- A toothed belt pulley in a robot's wrist has a flange on one side only. This part keeps the belt on at the other side, and holds the pulley on its shaft.
- Pulley: 68.0 mm over the teeth. The belt's back stands 1.2 mm above them.
- Shaft: 10 mm, ending 0.2 mm below the pulley's outer face, with an M4 thread in its centre for a button-head screw.
- A cover leaves 2.5 mm beyond the pulley's face at the rim and 4.5 mm at the centre, screw head included.
- Speed about 650 rpm. The belt runs dry.
- 600 a year.

One flat disc does both jobs. At 72 mm across it stands 2.0 mm above the teeth, 0.8 mm higher than the belt's back, so the belt can't climb over it.

A single 4.5 hole takes the M4 screw. The shaft ends 0.2 below the pulley's face, so the disc bears on the pulley and draws it against its shoulder, not on the shaft's end.

The sheet is 1.5 mm thick. With a screw head of 2.2 that makes 3.7 mm at the centre, inside the 4.5 allowed, and at the rim 1 mm is left to the cover. DC01 is enough, as the belt only brushes it. Laser cutting gives the whole shape, with no bend.

The part in CadQuery (millimetres):

```python
"""J6 pulley disc."""

import cadquery as cq

CLEARANCE = {3: 3.4, 4: 4.5, 5: 5.5, 6: 6.6, 8: 9, 10: 11, 12: 13.5, 16: 18}

DISC_T = 1.5
COLLAR_D = 72
BOLT_D = 4

result = (
    cq.Workplane("XY")
    .circle(COLLAR_D / 2)
    .circle(CLEARANCE[BOLT_D] / 2)
    .extrude(DISC_T)
)
```
